Behind the load on a forklift stands an open frame that keeps cartons from falling towards the mast. Four upright bars fill it, and 1,200 are needed a year.

- Each bar is welded between a cross rail below and the frame's top member, which are 515 mm apart.
- The frame is 50 mm deep fore and aft, and the bar must stay within that depth.
- Bars stand 160 mm apart, centre to centre. A camera and the driver look between them.
- Load: 1,400 kg of cartons leaning back at 4 degrees while the truck brakes in reverse at 0.2 g. That is 3.7 kN in all; take 1 kN at the middle of one bar, pushing to the rear.

Flat bar sawn to 515 mm does this job with no other work. What matters is which way it stands.

I use 30 x 8 mm with the 30 mm along the push. Treated as simply supported, the bar sees 1,000 x 515 / 4 = 129,000 Nmm. Edge-on, its section modulus is 1,200 mm³ and the stress 107 MPa, less than half the yield of S235. Turned flat, the same bar would have 320 mm³ and see about 400 MPa, so it would bend.

Edge-on is also better to look past. Each bar hides 8 mm from straight behind and leaves gaps of 152 mm. The 30 mm depth sits inside the 50 mm frame, with room for a weld all round each end. Mild steel is strong enough here.

The model, in CadQuery:

```python
"""Backrest bar."""

import cadquery as cq

BACKREST_Z = (2700, 3535)
BACKREST_T = 10
BACKREST_RAIL_Z = 3000
BACKREST_BAR = (30, 8)

result = cq.Workplane("XY").rect(*BACKREST_BAR).extrude(BACKREST_Z[1] - 2 * BACKREST_T - BACKREST_RAIL_Z)
```
